- Fixed root of a robot hand's thumb, on which the thumb swings 30°.
- Datum: the pivot's axis, mid-width; x out along the thumb, y to the palm, z to the front.
- The thumb's cheeks stand 13.5 mm apart. Its 3 mm steel pivot pin turns in this part.
- Between them, side by side, move a lever (behind) and a link (in front), each 3 mm thick.
- The link hangs on a fixed 2 mm pin, 6 mm long, at (2.35, 4.07).
- A spring 7.7 mm across pushes the lever. It lies along x at y = −6.9, z = −1, and its fixed end is at x = −9.
- The housing grips x = −22 to −15, y = −12 to 5. It has a 5 mm post from each side at (−17.5, −3.5), 5.5 mm long, of which the last 1 mm is chamfered.
- The thumb must stop 2.5° past each end of its swing: its rear edge then lies at −108.5°, and the lever's 3 mm pin is centred at (−4.5, 5.1).
- A push on the thumb draws the part outward with 120 N.
- 50 a year.

Everything turns on pins along z, so the part is an outline cut through a 13 mm plate, with a fork milled from the end. Two set-ups do it, and acetal gives the pivot a greased plastic bearing.

The fork is 6.3 mm wide: two 3 mm layers and 0.1 mm at each face. That leaves cheeks of 3.35 mm. Its floor at x = −9 is the spring's seat, and an 8.2 mm round channel gives the coils room.

The posts enter one 5.2 mm through hole from its two ends. Pulled with 120 N, the block presses on about 5 × 9 mm of post, short of the chamfers, only 2.7 MPa, and has 1.9 mm of material behind the hole.

The link's pin is pressed into a 1.95 mm hole in the front cheek alone, because the lever fills the rear layer. Two edges of the outline are the stops: one at −108.5° for the thumb's rear edge, and a flat at y = 3.6 on which the lever's pin comes down.

The model, in build123d:

```python
"""Thumb block."""

import cmath
import math
from collections import namedtuple
from build123d import *

UP = (Align.CENTER, Align.CENTER, Align.MIN)
DOWN = (Align.CENTER, Align.CENTER, Align.MAX)
FAR = 60  # reach of a cut that goes right through
LEAD_IN = 0.3
PIN_D, THUMB_PIN_D = 2, 3
RUN = 0.1
PRINT_RUN = 0.2
TIGHT = 0.05
PART_Y = -4  # palm shell and back shell meet here, in the plane of the knuckles
CAM_THROW = 1.7
CAM_T = 5
SLEEVE_L = 13
SPACER_L = 2.5
HUB_L = 12
INNER_CAM = (HUB_L + CAM_T) / 2
OUTER_CAM = INNER_CAM + CAM_T + SLEEVE_L
CAM_X = {"little": -OUTER_CAM, "ring": -INNER_CAM, "middle": INNER_CAM, "index": OUTER_CAM + SPACER_L, "thumb": OUTER_CAM + 2 * SPACER_L + CAM_T}
CAM_PHASE = {"little": 120, "ring": -60, "middle": -120, "index": 180, "thumb": 180}  # degrees from upright to each cam's throw
ROD_Y = -4.85
THUMB_MOUTH = (-106, 110)
OVERRUN = 2.5
CAM_Y, CAM_Z = PART_Y - ROD_Y, 128
ROD_T = 3
SPRING_SOCKET_D = 8.2
BLOCK_FILLET = 1.8
SIDE_PLAY = 0.25
Linkage = namedtuple("Linkage", "anchor anchor_angle crank crank_angle cheek knuckle_pin joint_pin room")
THUMB_W = 13
THUMB_LINKAGE = Linkage(4.7, 60, 4.5, -118, THUMB_W / 2 + SIDE_PLAY, 28, 18, 11.3)
THUMB_AT, THUMB_AXIS, THUMB_LEAN = (46, -17, 132), (0.18, -0.95, -0.26), 29.5
FOLLOWER_R = 6.8
YOKE_PIN_AT = 9.3
THUMB_SPRING, THUMB_SEAT_X, THUMB_COLLAR_X, THUMB_COLLAR_Y = (2, -6.9, -1), -9, (-22, -15), (-12, 5)
THUMB_POST = (-17.5, -3.5)
THUMB_POST_D = 5


def block_between(xs, ys, zs, mode=Mode.ADD):
    with Locations((min(xs), min(ys), min(zs))):
        Box(abs(xs[1] - xs[0]), abs(ys[1] - ys[0]), abs(zs[1] - zs[0]), align=Align.MIN, mode=mode)


def rounds(plane, places, d, length, mode=Mode.ADD):
    """Bosses or holes that start on the plane and run along its normal, or against it."""
    with Locations(*[plane.location * Pos(*place) for place in places]):
        Cylinder(d / 2, abs(length), align=UP if length > 0 else DOWN, mode=mode)


def turned(profile):
    """Revolves corners (diameter, z) about Z."""
    with BuildSketch(Plane.XZ) as half:
        Polygon(*[(d / 2, z) for d, z in profile], align=None)
    revolve(half.sketch, axis=Axis.Z)


def stepped(plane, places, profile, mode=Mode.ADD):
    """Bosses or holes of corners (diameter, height over the plane)."""
    with BuildPart() as shape:
        turned([(0, profile[0][1]), *profile, (0, profile[-1][1])])
    with Locations(*[plane.location * Pos(*place) for place in places]):
        add(shape.part, mode=mode)


def countersinks(plane, places, d, way=-1):
    """Cones of 90 degrees, d wide on the plane, that point against its normal or along it."""
    stepped(plane, places, [(d, 0), (1, way * (d - 1) / 2)], Mode.SUBTRACT)


def polar(r, degrees):
    return cmath.rect(r, math.radians(degrees))


def xy(point):
    return (point.real, point.imag)


def angle_of(point):
    return math.degrees(cmath.phase(point))


def anchor(linkage):
    return polar(linkage.anchor, linkage.anchor_angle)


THUMB_WAY = Vector(THUMB_AXIS).normalized()
THUMB_FRAME = Plane(THUMB_AT, x_dir=Vector(-math.cos(math.radians(THUMB_LEAN)), 0, math.sin(math.radians(THUMB_LEAN))).cross(THUMB_WAY), z_dir=THUMB_WAY)
YOKE_FRAME = Plane((CAM_X["thumb"], CAM_Y, CAM_Z), x_dir=THUMB_WAY.cross(Vector(1, 0, 0)), z_dir=(1, 0, 0))  # a cam slides a yoke, square to the camshaft and to the pivot, and the yoke moves the lever's pin, here called the follower


def yoke_rise(phase):
    return polar(CAM_THROW, phase).real / YOKE_FRAME.x_dir.Z


def follower_angle(phase):
    """Where the thumb's follower pin stands about the base joint."""
    up = YOKE_FRAME.x_dir
    above = up.dot(THUMB_FRAME.origin - YOKE_FRAME.origin)
    return angle_of(complex(up.dot(THUMB_FRAME.x_dir), up.dot(THUMB_FRAME.y_dir))) + math.degrees(math.acos((YOKE_PIN_AT + yoke_rise(phase) - above) / FOLLOWER_R))


FOLLOWER = polar(FOLLOWER_R, follower_angle(CAM_PHASE["thumb"]))


def rounded_outline(corners):
    """A face from corners (x, y, radius)."""
    with BuildSketch() as outline:
        Polygon(*[c[:2] for c in corners], align=None)
        for x, y, r in corners:
            if r:
                fillet(outline.vertices().sort_by_distance((x, y, 0))[0], r)
    return outline.sketch


def stop_corner(r, degrees, radius):
    return (*xy(polar(r, degrees)), radius)


THUMB_OPEN_STOP = THUMB_MOUTH[0] - OVERRUN
THUMB_SHUT_STOP = round((FOLLOWER * polar(1, OVERRUN)).imag - THUMB_PIN_D / 2, 1)  # the edge that the follower pin comes down on
THUMB_STOP_ROOT = stop_corner(9.2, THUMB_OPEN_STOP, 2)
THUMB_BLOCK_OUTLINE = ((THUMB_COLLAR_X[0], THUMB_COLLAR_Y[0], 0.8), stop_corner(THUMB_COLLAR_Y[0] / polar(1, THUMB_OPEN_STOP).imag, THUMB_OPEN_STOP, 0.3), THUMB_STOP_ROOT, (THUMB_STOP_ROOT[0], -3.4, BLOCK_FILLET),
                       (3.4, -3.4, 3.3), (5.6, 5.4, 2.2), (2.3, 7, 2.2), (-1.3, THUMB_SHUT_STOP, BLOCK_FILLET), (-13, THUMB_SHUT_STOP, BLOCK_FILLET),
                       (THUMB_COLLAR_X[1], THUMB_COLLAR_Y[1], 0.8), (THUMB_COLLAR_X[0], THUMB_COLLAR_Y[1], 0.8))
THUMB_FORK = 2 * ROD_T + 3 * RUN

pins = [(0, 0), xy(anchor(THUMB_LINKAGE))]
with BuildPart() as block:
    extrude(rounded_outline(THUMB_BLOCK_OUTLINE), amount=THUMB_W / 2, both=True)
    block_between((THUMB_SEAT_X, FAR), (-FAR, FAR), (-THUMB_FORK / 2, THUMB_FORK / 2), Mode.SUBTRACT)
    rounds(Plane.YZ.offset(THUMB_SEAT_X), [THUMB_SPRING[1:]], SPRING_SOCKET_D, FAR, Mode.SUBTRACT)
    rounds(Plane.XY.offset(-FAR / 2), [THUMB_POST], THUMB_POST_D + PRINT_RUN, FAR, Mode.SUBTRACT)
    rounds(Plane.XY.offset(-FAR / 2), pins[:1], THUMB_PIN_D + RUN, FAR, Mode.SUBTRACT)
    rounds(Plane.XY, pins[1:], PIN_D - TIGHT, FAR, Mode.SUBTRACT)  # the anchor pin is pressed in flush
    for place, d in zip(pins, (THUMB_PIN_D, PIN_D)):
        countersinks(Plane.XY.offset(THUMB_W / 2), [place], d + 2 * LEAD_IN)

result = block.part
```
